- Covers the bush, washer and circlip at the upper end of an actuator's pinion, and turns with the pinion. A dome higher up shows the valve's position, so no marking is needed here.
- Heights are from the actuator's top face, which stands still.
- Pinion: 11.96 mm across and 20 mm high, with two flats 10 mm apart on its upper 14 mm. A switch shaft's tang enters a 4 mm slot in its end from above.
- To be covered: a bush flange 20 mm across, and a circlip that reaches 3.1 mm high.
- Room: 25 mm round the axis, where bolts end, and 21.3 mm high, where the switch shaft widens to 12 mm.
- It makes quarter turns and carries no load.
- Dust and drips from pipework.
- Quantity: 2,000 a year.

It carries no load and needs a thin shell with a shaped bore, so it is moulded in black ABS with 1.8 mm walls.

The skirt is 42 mm across at its foot, well outside the 20 mm bush flange and 4 mm inside the bolt ends. It stops 0.5 mm above the actuator, so it turns without rubbing. From there it narrows to 28 mm at the top, which lets it leave the mould.

A boss under the top grips the pinion for 6 mm. Its bore has the pinion's two flats, so the cap can't slip round, and is 0.08 mm tighter than the shaft, so it holds without a screw. The bore goes right through the top, which ends level with the pinion. That leaves the slot open for the switch shaft's tang, and 1.3 mm of air below the shaft's wide part.

The part in CadQuery (millimetres):

```python
"""Indicator cap. Indicator cap, pressed on the pinion's flats; its top is z = 0."""

import math

import cadquery as cq

MOULD_DRAFT = 1
ACT_TOP = 46
PINION_D = 12
PINION_TOP = ACT_TOP + 20
PINION_FLATS = 10
BEACON_GRIP, BEACON = 6, (21, 9, 14, 1.8)  # indicator cap: skirt radius and height, top radius, wall

skirt, rise, top, wall = BEACON
foot = ACT_TOP + 0.5 - PINION_TOP
boss = PINION_D / 2 + wall
boss_end = boss - (BEACON_GRIP - wall) * math.tan(math.radians(MOULD_DRAFT))

# Skirt, top and drafted boss in one turned profile
cap = (
    cq.Workplane("XZ")
    .polyline([
        (0, 0),
        (top, 0),
        (skirt - 0.3, foot + rise),
        (skirt, foot),
        (skirt - wall, foot),
        (skirt - wall - 0.3, foot + rise - 0.5),
        (top - 1, -wall),
        (boss, -wall),
        (boss_end, -BEACON_GRIP),
        (0, -BEACON_GRIP),
    ])
    .close()
    .revolve(360, (0, 0, 0), (0, 1, 0))
    .faces(">Z")
    .edges()
    .fillet(2)
)

# Bore with two flats for the pinion
bore = (
    cq.Workplane("XY")
    .circle(PINION_D / 2 - 0.06)
    .extrude(-BEACON_GRIP)
    .intersect(
        cq.Workplane("XY")
        .rect(2 * PINION_D, PINION_FLATS - 0.08)
        .extrude(-BEACON_GRIP)
    )
)

result = cap.cut(bore)
```
